Design the upper half of a mist outlet for a robot. The lower half, in PP, exists: a round hub of 125 mm diameter with four half-open nozzles. Yours closes hub and nozzles, tight for good.

Datum: the middle of the hub's flat top edge, which is the joint's plane.
- The nozzles' axes meet 16 mm below the datum and rise outward at 23 degrees, 90 degrees apart.
- Each nozzle is 30 mm outside and 24 mm inside, and ends 152 mm from the middle.
- Where an axis rises above the joint's plane, the joint climbs with it. The steps stand 15.2 mm to either side of the axis and lean by 3 degrees.

People grab and knock it: allow 100 N sideways on one nozzle's end. Disinfectant mist flows inside, and the outside is in full view. 200 a year.

The lower half is PP, and PP welds to itself, so the top is PP too and the joint needs no seal or screws. Its edges must match a seam that climbs along four nozzles, which formed sheet can't do accurately. I therefore have it injection moulded.

The piece is a 3 mm cover plate with four half-tubes rising from it. Because the seam follows the nozzles' axes, each half-tube is open below, and the part leaves a two-plate mould without slides. The steps' lean of 3 degrees lets the mould's halves close on each other without rubbing.

All walls are 3 mm, like the nozzles' own, so the weld edges meet over their full width. The cover's outer edge is rounded with 2.8 mm. The sprue sits in the middle of the hidden face.

Once welded, a nozzle is a tube with 1,565 mm³ of section. 100 N at its end, 97 mm from the hub's rim, gives 6 MPa.

CAD program (CadQuery, mm):

```python
"""Head top. The brief's datum, the middle of the joint's plane, lies at z = 19."""

import math
import cadquery as cq

HUB_D, HUB_H, HEAD_WALL = 125, 22, 3
NOZZLE_COUNT, NOZZLE_BEARING, NOZZLE_D, NOZZLE_RISE, NOZZLE_REACH, NOZZLE_ROOT = 4, 45, 30, 23, 152, 3  # root: height of their axes' meeting point over the hub's underside
WEB_W = 30.4
SHUT_OFF = 3  # lean of the steps in the head's seam, where the halves of its moulds shut on each other


def radial(bearing, z, lean):
    """A workplane on the upright axis that faces outward, leaning up; its x runs level."""
    b, a = math.radians(bearing), math.radians(lean)
    normal = (math.cos(b) * math.cos(a), math.sin(b) * math.cos(a), math.sin(a))
    return cq.Workplane(cq.Plane(origin=(0, 0, z), xDir=(-math.sin(b), math.cos(b), 0), normal=normal))


def slope(degrees):
    return math.tan(math.radians(degrees))


NOZZLES = [radial(NOZZLE_BEARING + k * 360 / NOZZLE_COUNT, NOZZLE_ROOT, NOZZLE_RISE) for k in range(NOZZLE_COUNT)]
NOZZLE_L = NOZZLE_REACH / math.cos(math.radians(NOZZLE_RISE))
HEAD_SEAM, NOZZLE_START = HUB_H - HEAD_WALL, NOZZLE_D / 3

# the hub's top
half = (
    cq.Workplane("XY")
    .workplane(offset=HEAD_SEAM)
    .circle(HUB_D / 2)
    .extrude(HEAD_WALL)
    .faces(">Z")
    .edges()
    .fillet(HEAD_WALL - 0.2)
)

for place in NOZZLES:
    half = half.union(place.workplane(offset=NOZZLE_START).circle(NOZZLE_D / 2).extrude(NOZZLE_L - NOZZLE_START))

# the four nozzles' bores
for place in NOZZLES:
    bore = (
        place.workplane(offset=NOZZLE_START + HEAD_WALL)
        .circle(NOZZLE_D / 2 - HEAD_WALL)
        .extrude(NOZZLE_L - NOZZLE_START - HEAD_WALL)
    )
    half = half.cut(bore)

# four wedges with leaning flanks under the nozzles' axes
foot = WEB_W / 2 + NOZZLE_D * slope(SHUT_OFF) / math.cos(math.radians(NOZZLE_RISE))
for place in NOZZLES:
    ramp = (
        place.polyline([(-foot, -NOZZLE_D), (foot, -NOZZLE_D), (WEB_W / 2, 0), (-WEB_W / 2, 0)])
        .close()
        .extrude(2 * NOZZLE_REACH)
    )
    half = half.cut(ramp)

# the room under the seam between the head's halves
room = (
    cq.Workplane("XY")
    .workplane(offset=-NOZZLE_D)
    .box(2 * NOZZLE_REACH, 2 * NOZZLE_REACH, HEAD_SEAM + NOZZLE_D, centered=(True, True, False))
)

result = half.cut(room)
```
